The owner of these shears sets the pivot's tightness here, with a household screwdriver 1 mm thick at the tip. The part holds down two disc springs, whose outer edge is 12.5 mm across, against 200 N. Distances run from its seat on the springs, outward. The bolt's plain 5.95 mm journal reaches in 0.35 mm, and its M4 x 0.7 thread runs from 1.05 to 4.8 mm. In setting, the part moves a further 0.35 mm onto the bolt until the springs are flat, then backs off half a turn. Blade drag doesn't reach it, but the setting must hold until the owner changes it. It shows on the outside, where cloth and damp hands touch it. Make 200,000 a year.

It sits in the open against damp hands, so it is stainless 304. It is cold formed, then pierced, slotted and tapped.

The part is 13 mm across, and inside its 0.2 mm rounding a flat seat of 12.6 mm carries the spring's 12.5 mm edge. A recess of 6.3 mm diameter clears the journal. It is 1.8 mm deep because the bolt's thread starts 1.05 + 0.35 = 1.4 mm in when the springs are flat, and 0.4 mm must remain so that the nut doesn't bind on the run-out.

A slot 1.2 mm wide and 1.2 mm deep takes the screwdriver. With a height of 6 mm its floor lies at 4.8 mm, level with the bolt's end, so the tip enters fully once the nut is set. That leaves 3 mm of engaged thread, about four turns, ample for 200 N. While the springs are flat, the bolt stands 0.35 mm above the slot's floor, and the tip still enters 1.2 - 0.35 = 0.85 mm. A reusable threadlocker holds the setting. The outside is domed down to a 7 mm flat, with nothing to snag cloth but the slot.

The part in FreeCAD (millimetres):

```python
"""Pivot nut."""

import math

import FreeCAD as App
import Part
from FreeCAD import Vector

THREAD_D = 4
NUT_D, NUT_SIDE = 13, 1.3
NUT_H, NUT_FLAT_D, NUT_SINK = 6, 7, 0.3
RECESS_D, RECESS_DEPTH = 6.3, 1.8  # clears the journal and the thread's run-out until the discs are flat
SLOT_W, SLOT_DEPTH = 1.2, 1.2  # for a screwdriver; the bolt ends at its floor
RIM_FILLET = 0.2


def nut_dome():
    """Dome arc and the fillet that leads into it from the side of the nut."""
    radius = NUT_D * 0.6
    start = Vector(NUT_D / 2, 0, NUT_SIDE)
    end = Vector(NUT_FLAT_D / 2, 0, NUT_H)
    chord = end - start
    outward = Vector(chord.z, 0, -chord.x).normalize()
    middle = (start + end) * 0.5
    center = middle - outward * math.sqrt(radius**2 - (chord.Length / 2) ** 2)

    # the fillet touches the side and the inside of the dome
    x = NUT_D / 2 - RIM_FILLET
    z = center.z + math.sqrt((radius - RIM_FILLET) ** 2 - (x - center.x) ** 2)
    fillet_center = Vector(x, 0, z)
    angle = math.atan2(z - center.z, x - center.x)

    def on_fillet(a):
        return fillet_center + Vector(math.cos(a), 0, math.sin(a)) * RIM_FILLET

    fillet = Part.Arc(on_fillet(0), on_fillet(angle / 2), on_fillet(angle))
    dome = Part.Arc(on_fillet(angle), center + outward * radius, end)
    return fillet, dome


r = THREAD_D / 2
fillet, dome = nut_dome()
inside = [
    Vector(NUT_FLAT_D / 2, 0, NUT_H),
    Vector(r + NUT_SINK, 0, NUT_H),
    Vector(r, 0, NUT_H - NUT_SINK),
    Vector(r, 0, RECESS_DEPTH),
    Vector(RECESS_D / 2, 0, RECESS_DEPTH),
    Vector(RECESS_D / 2, 0, 0),
    Vector(NUT_D / 2 - RIM_FILLET, 0, 0),
]
diagonal = RIM_FILLET * math.sqrt(0.5)
bottom_fillet = Part.Arc(
    inside[-1],
    Vector(NUT_D / 2 - RIM_FILLET + diagonal, 0, RIM_FILLET - diagonal),
    Vector(NUT_D / 2, 0, RIM_FILLET),
)
side = Part.LineSegment(Vector(NUT_D / 2, 0, RIM_FILLET), fillet.StartPoint if hasattr(fillet, "StartPoint") else fillet.toShape().Vertexes[0].Point)

edges = [fillet.toShape(), dome.toShape()]
edges += [Part.LineSegment(a, b).toShape() for a, b in zip(inside, inside[1:])]
edges += [bottom_fillet.toShape(), side.toShape()]
profile = Part.Face(Part.Wire(edges))

nut = profile.revolve(Vector(0, 0, 0), Vector(0, 0, 1), 360)
slot = Part.makeBox(
    NUT_D, SLOT_W, 2 * SLOT_DEPTH, Vector(-NUT_D / 2, -SLOT_W / 2, NUT_H - SLOT_DEPTH)
)
result = nut.cut(slot)
Part.show(result)
```
